Background: the front end of a robot joint motor, which locates it on an oil-filled gearbox. Distances run back from the gearbox's mounting face; minus is into the gearbox.

- Gearbox: bore 110 H7, 20 mm deep, sealed by a 105 x 3 O-ring. Four M10 screws on a 165 mm circle, on the diagonals. Two opposite holes also take M12 x 1 push-off tools.
- Ball bearing 80 x 18 mm from -4 to 14, carrying 6.8 kN radially. A 106 mm ring clamps it with four M4 screws on a 92 mm circle, from 0 degrees.
- Shaft seal 60 x 7 mm from -16.5 to -9.5.
- Motor body: face at 17, bore 134 mm, 2 mm O-ring. Four M6 threads on a 160 mm circle, at 31, 121, 211 and 301 degrees, reached only from the gearbox side. One 4 mm dowel at 59 degrees.
- Winding, 125.4 mm across, begins at 19.5.
- Room: 170 mm square, centred on the axis.
- 4,000 a year.

Oil stands against this part and its plate is 15 mm thick, so it is gravity die cast in A356. Pressure die casting would risk pores in a section that thick. Pilot, spigot and seats are then turned.

The plate is 150 mm square, which holds the 165 mm bolt circle. Two opposite bolt holes are tapped M12 x 1, and an M10 screw still passes them. The M6 heads sit in slots open to the plate's edge, 10 mm deep, so they lie below the mounting face with 7 mm of metal under them.

The bearing seat is bored straight into the casting: 6,800 N over 80 x 17 mm is 5 MPa, which needs no steel sleeve. Its face lies 0.25 mm below the bearing's, so the ring clamps the bearing and not the casting. Behind the web, pockets between eight ribs take out metal. The rear spigot is hollowed to 127 mm to clear the winding.

The part in build123d (millimetres):

```python
"""Front flange."""

import math
from functools import cache
from build123d import *

def polar(radius, angle):
    return radius * math.cos(math.radians(angle)), radius * math.sin(math.radians(angle))


def swung(points, angle):
    c, s = polar(1, angle)
    return [(x * c - y * s, x * s + y * c, *rest) for x, y, *rest in points]


def around(points, count):
    return [p for k in range(count) for p in swung(points, 360 * k / count)]


def lean(height, angle):
    return abs(height) * math.tan(math.radians(angle))


def shrunk(corners, inset):
    """The corners of an outline whose sides have moved inward."""
    moved = []
    for a, b, c in zip(corners[-1:] + corners[:-1], corners, corners[1:] + corners[:1]):
        u, v = (Vector(b[:2]) - Vector(a[:2])).normalized(), (Vector(c[:2]) - Vector(b[:2])).normalized()
        p = Vector(b[:2]) + Vector(-u.Y - v.Y, u.X + v.X) * (inset / (1 + u.dot(v)))
        moved.append((p.X, p.Y, b[2] and b[2] - math.copysign(1, u.cross(v).Z) * inset))
    return moved


def outline(corners, z=0, inset=0):
    corners = shrunk(corners, inset)
    with BuildSketch(Plane.XY.offset(z)) as sketch:
        with BuildLine():
            FilletPolyline([c[:2] for c in corners], radius=[c[2] for c in corners], close=True)
        make_face()
    return sketch.sketch


def drafted(corners, z0, z1, angle, inset=0):
    """The two sections of a body that narrows from z0 to z1."""
    return [outline(corners, z0, inset), outline(corners, z1, inset + lean(z1 - z0, angle))]


def section(profile):
    """The half section of a turned shape; a third number rounds that corner."""
    with BuildSketch(Plane.XZ) as sketch:
        with BuildLine():
            FilletPolyline([(p[0] / 2, p[1]) for p in profile], radius=[p[2] if len(p) > 2 else 0 for p in profile], close=True)
        make_face()
    return sketch.sketch


def to_axis(profile):
    return [(0, profile[0][1]), *profile, (0, profile[-1][1])]


def revolved(profile):
    with BuildPart() as part:
        revolve(section(profile), Axis.Z)
    return part.part


def drilled(d, depth):
    """A blind hole that points to -Z, with the drill's point."""
    return revolved([(0, 0), (d, 0), (d, -depth), (0, -depth - lean(d / 2, 90 - DRILL_POINT / 2))])


def tapped(d, depth):
    """A blind thread that points to -Z, drilled three pitches deeper."""
    core, bottom = d - PITCH[d], depth + 3 * PITCH[d]
    return revolved([(0, 0), (d, 0), (d, -depth), (core, -depth), (core, -bottom), (0, -bottom - lean(core / 2, 90 - DRILL_POINT / 2))])


def from_rear(places, z):
    return [Pos(x, y, z) for x, y in places]


def from_front(places, z):
    return [Pos(x, y, z) * Rot(180, 0, 0) for x, y in places]


PITCH = {3: 0.5, 4: 0.7, 5: 0.8, 6: 1.0}
CLEARANCE = {3: 3.4, 4: 4.5, 5: 5.5, 6: 6.6}
DRILL_POINT = 140
LEAD = 0.5  # lead-in chamfer
EDGE_BREAK = 0.3  # on cut edges that a hand meets
STOCK = 1.2  # on cast faces that are machined
DRAFT, CORE_DRAFT, CAST_FILLET = 1.5, 2.5, 1.5
FLANGE, FLANGE_T, FLANGE_CORNER = 150, 15, 19
HALF = FLANGE / 2
BOLT_CIRCLE, BOLT_HOLE = 165, 11  # for four M10; circle and pilot are the robot maker's own gearbox seat
JACK_THREAD = 12
PILOT_D, PILOT_L = 109.98, 17  # 110 h7
PILOT_RING_D = 105
PILOT_RING_Z = -10.5
PILOT_GROOVE = 4.2
RECESS_D, SEAL_BOSS_D, RECESS_Z = 86, 66, -10
FRONT_JOINT = 17
FLAT, RELIEF, LOBE_R, RELIEF_R = 47, 50, 7, 9
TIE_CIRCLE = 160
TIE_ANGLE = 31
TIE_SLOT = 13
TIE_SEAT = 10
DOWEL_DEPTH = 5.5
DOWEL_SLIP = 4.1
BOLTS = around([polar(BOLT_CIRCLE / 2, 45)], 4)
JACKS, PLAIN_BOLTS = BOLTS[::2], BOLTS[1::2]
TIES = around([polar(TIE_CIRCLE / 2, TIE_ANGLE)], 4)
LOBES = around([polar(TIE_CIRCLE / 2, 90 - TIE_ANGLE)], 4)
JOINT_DOWEL = LOBES[0]
PLATE = around([(HALF, HALF, FLANGE_CORNER)], 4)
BODY = around([(FLAT, HALF, LOBE_R), (-FLAT, HALF, LOBE_R), (-RELIEF, RELIEF, RELIEF_R)], 4)
FRONT_BEARING, FRONT_BEARING_Z = (40, 52.6, 80, 18), -4  # 6208: bore, inner ring, outside, width
HUB_FACE = FRONT_BEARING_Z + FRONT_BEARING[3]
SEAL_D = 60
SEAL_SEAT = -9.5
SEAL_WEB_D, BEARING_RELIEF_D, BEARING_RELIEF_Z = 54, 72, -6.5
RETAINER_D = 106
RETAINER_THREAD = 10
RETAINER_SCREWS = around([(46, 0)], 4)
RETAINER_FACE = HUB_FACE - 0.25  # the retainer bears on the outer ring and clamps it
FLANGE_HUB_D, FLANGE_ROOM_D, FLANGE_WEB, RIB, BOSS_D = 90, 127, 4.5, 3.5, 10
FRONT_BORE = 134
SPIGOT_L = 6.5
SPIGOT_PLAY = 0.06
JOINT_GROOVE = 2.8
JOINT_GROOVE_DEPTH = 1.5
FRONT_RING_Z = FRONT_JOINT + SPIGOT_L / 2


def groove(root, outside, z, width):
    return [(root, z - width / 2), (outside + 2, z - width / 2), (outside + 2, z + width / 2), (root, z + width / 2)]


def groove_edges(outside, z, width):
    """What the breaks of a groove's two edges take away."""
    low, high = outside - 2 * EDGE_BREAK, outside + 2 * EDGE_BREAK
    return [(low, z - width / 2), (high, z - width / 2 - 2 * EDGE_BREAK), (high, z + width / 2 + 2 * EDGE_BREAK), (low, z + width / 2)]


FRONT_SPIGOT_D = FRONT_BORE - SPIGOT_PLAY
FRONT_RING_D = FRONT_BORE - 2 * JOINT_GROOVE_DEPTH
SWING = 204  # clears the flange's corners
PILOT = [(PILOT_D - 1.6, -PILOT_L), (PILOT_D, -PILOT_L + 1.5), (PILOT_D, 0), (SWING, 0)]
SEAL_POCKET = [(SEAL_D + 1.2, -PILOT_L), (SEAL_D, -PILOT_L + 1), (SEAL_D, SEAL_SEAT), (SEAL_WEB_D - 3 * STOCK, SEAL_SEAT)]
FRONT_SPIGOT = [(FRONT_SPIGOT_D - 1.2, FRONT_JOINT + SPIGOT_L), (FRONT_SPIGOT_D, FRONT_JOINT + SPIGOT_L - 1), (FRONT_SPIGOT_D, FRONT_JOINT), (SWING, FRONT_JOINT)]
FRONT_SEAT_D = FRONT_BEARING[2] - 0.03
FRONT_SEAT = [(RETAINER_D + 2, HUB_FACE + 2 * STOCK), (RETAINER_D + 2, RETAINER_FACE), (FRONT_SEAT_D + 2 * LEAD, RETAINER_FACE), (FRONT_SEAT_D, RETAINER_FACE - LEAD), (FRONT_SEAT_D, FRONT_BEARING_Z),
              (BEARING_RELIEF_D, FRONT_BEARING_Z), (BEARING_RELIEF_D, BEARING_RELIEF_Z), (SEAL_WEB_D, BEARING_RELIEF_Z), (SEAL_WEB_D, SEAL_SEAT - 2 * STOCK)]


def outside_of(profile):
    """What a turning tool takes from around a spigot and off the face beside it."""
    way = math.copysign(1, profile[0][1] - profile[-1][1])
    return [*profile, (profile[-1][0], profile[0][1] + way), (profile[0][0] - 1, profile[0][1] + way)]


def cast_spigot(d, end, face, draft):
    """A spigot with its stock, draft and root fillet."""
    root = d + 2 * STOCK + 2 * lean(end - face, draft)
    return to_axis([(d + 2 * STOCK, end), (root, face, CAST_FILLET), (root + 3 * CAST_FILLET, face), (root + 3 * CAST_FILLET, face + math.copysign(1, face - end))])


def tie_slot(width):
    x, y = TIES[0]
    return [(x - width / 2, y - width / 2, width / 2 - 0.5), (x + 2 * width, y - width / 2, 2), (x + 2 * width, y + width / 2, 2), (x - width / 2, y + width / 2, width / 2 - 0.5)]


HEAD_SLOTS = [swung(tie_slot(TIE_SLOT + 0.5), 90 * k) for k in range(4)]
FACE_INSET, SLOT_INSET = lean(FLANGE_T, DRAFT), lean(STOCK, CORE_DRAFT)  # of the drafted rim and slots, on the mounting face


@cache
def flange_casting():
    top = FRONT_JOINT + SPIGOT_L
    recess = 2 * lean(PILOT_L + RECESS_Z, 4)
    seal, web, relief, seat = (d - 2 * STOCK for d in (SEAL_D, SEAL_WEB_D, BEARING_RELIEF_D, FRONT_SEAT_D))
    with BuildPart() as part:
        loft(drafted(PLATE, FLANGE_T, -STOCK, DRAFT), ruled=True)
        loft(drafted(BODY, FLANGE_T, FRONT_JOINT + STOCK, CORE_DRAFT), ruled=True)
        revolve(section(cast_spigot(PILOT_D, -PILOT_L, -STOCK, DRAFT)), Axis.Z)
        revolve(section(cast_spigot(FRONT_SPIGOT_D, top, FRONT_JOINT + STOCK, CORE_DRAFT)), Axis.Z)
        # recess round the seal's boss
        revolve(section([(SEAL_BOSS_D, -PILOT_L), (RECESS_D, -PILOT_L), (RECESS_D - recess, RECESS_Z, 2), (SEAL_BOSS_D + recess, RECESS_Z, 2)]), Axis.Z, mode=Mode.SUBTRACT)
        # cored bore and the room for the end winding
        revolve(section(to_axis([
            (seal + 0.4, -PILOT_L), (seal - 0.4, SEAL_SEAT - STOCK, 1), (web + 0.1, SEAL_SEAT - STOCK), (web - 0.1, (SEAL_SEAT + BEARING_RELIEF_Z) / 2), (web + 0.1, BEARING_RELIEF_Z + STOCK),
            (relief - 0.3, BEARING_RELIEF_Z + STOCK, 1), (relief, FRONT_BEARING_Z + STOCK), (seat - 1, FRONT_BEARING_Z + STOCK, 1), (seat + 0.5, HUB_FACE + STOCK),
            (FLANGE_ROOM_D - 1, HUB_FACE + STOCK, 1), (FLANGE_ROOM_D, top)])), Axis.Z, mode=Mode.SUBTRACT)
        # pockets between eight ribs and four screw bosses
        with BuildSketch(Plane.XY.offset(HUB_FACE + STOCK)) as pockets:
            Circle(FLANGE_ROOM_D / 2 - 2)
            Circle(FLANGE_HUB_D / 2, mode=Mode.SUBTRACT)
            with PolarLocations(FLANGE_HUB_D / 2, 8):
                Rectangle(FLANGE_HUB_D, RIB, mode=Mode.SUBTRACT)
            with Locations(RETAINER_SCREWS):
                Circle(BOSS_D / 2, mode=Mode.SUBTRACT)
            fillet(pockets.vertices(), 2.5)
        extrude(amount=FLANGE_WEB - HUB_FACE - STOCK, taper=3, mode=Mode.SUBTRACT)
        fillet(part.faces().filter_by_position(Axis.Z, FLANGE_WEB - 0.01, FLANGE_WEB + 0.01).filter_by(Plane.XY).edges(), CAST_FILLET)
        # edge slots for the tie screws' heads, and cored bolt holes
        for slot in HEAD_SLOTS:
            loft(drafted(slot, -STOCK, TIE_SEAT, CORE_DRAFT), ruled=True, mode=Mode.SUBTRACT)
        with Locations(from_rear(BOLTS, -STOCK)):
            Cone(BOLT_HOLE / 2 - STOCK, BOLT_HOLE / 2 - STOCK - lean(FLANGE_T + STOCK, CORE_DRAFT), FLANGE_T + STOCK, align=(Align.CENTER, Align.CENTER, Align.MIN), mode=Mode.SUBTRACT)
    return part.part


with BuildPart() as part:
    add(flange_casting())
    for cut in (outside_of(PILOT), outside_of(FRONT_SPIGOT), to_axis(SEAL_POCKET), to_axis(FRONT_SEAT),
                groove(PILOT_RING_D, PILOT_D, PILOT_RING_Z, PILOT_GROOVE), groove_edges(PILOT_D, PILOT_RING_Z, PILOT_GROOVE),
                groove(FRONT_RING_D, FRONT_BORE, FRONT_RING_Z, JOINT_GROOVE)):
        revolve(section(cut), Axis.Z, mode=Mode.SUBTRACT)
    # edge breaks round the joint face, the mounting face and its slots, and at both ends of the bolt holes
    chamfer(part.faces().filter_by(Plane.XY).filter_by_position(Axis.Z, FRONT_JOINT - 0.01, FRONT_JOINT + 0.01)[0].outer_wire().edges(), EDGE_BREAK)
    with BuildPart(mode=Mode.SUBTRACT):
        extrude(outline(PLATE, 0, -1), 2 * EDGE_BREAK)
        loft(drafted(PLATE, 2 * EDGE_BREAK, 0, 45, FACE_INSET - EDGE_BREAK), ruled=True, mode=Mode.SUBTRACT)
    for slot in HEAD_SLOTS:
        loft(drafted(slot, 0, 2 * EDGE_BREAK, 45, SLOT_INSET - EDGE_BREAK), ruled=True, mode=Mode.SUBTRACT)
    for places, d in ((PLAIN_BOLTS, BOLT_HOLE), (JACKS, JACK_THREAD)):
        with Locations(from_front(places, 0) + from_rear(places, FLANGE_T)):
            CounterSinkHole(d / 2, d / 2 + EDGE_BREAK, FLANGE_T / 2 + 1, 90)
    with Locations(TIES):
        Hole(CLEARANCE[6] / 2)
    with Locations(from_rear(RETAINER_SCREWS, HUB_FACE)):
        add(tapped(4, RETAINER_THREAD), mode=Mode.SUBTRACT)
    with Locations(from_rear([JOINT_DOWEL], FRONT_JOINT)):
        add(drilled(DOWEL_SLIP, DOWEL_DEPTH), mode=Mode.SUBTRACT)

result = part.part
```
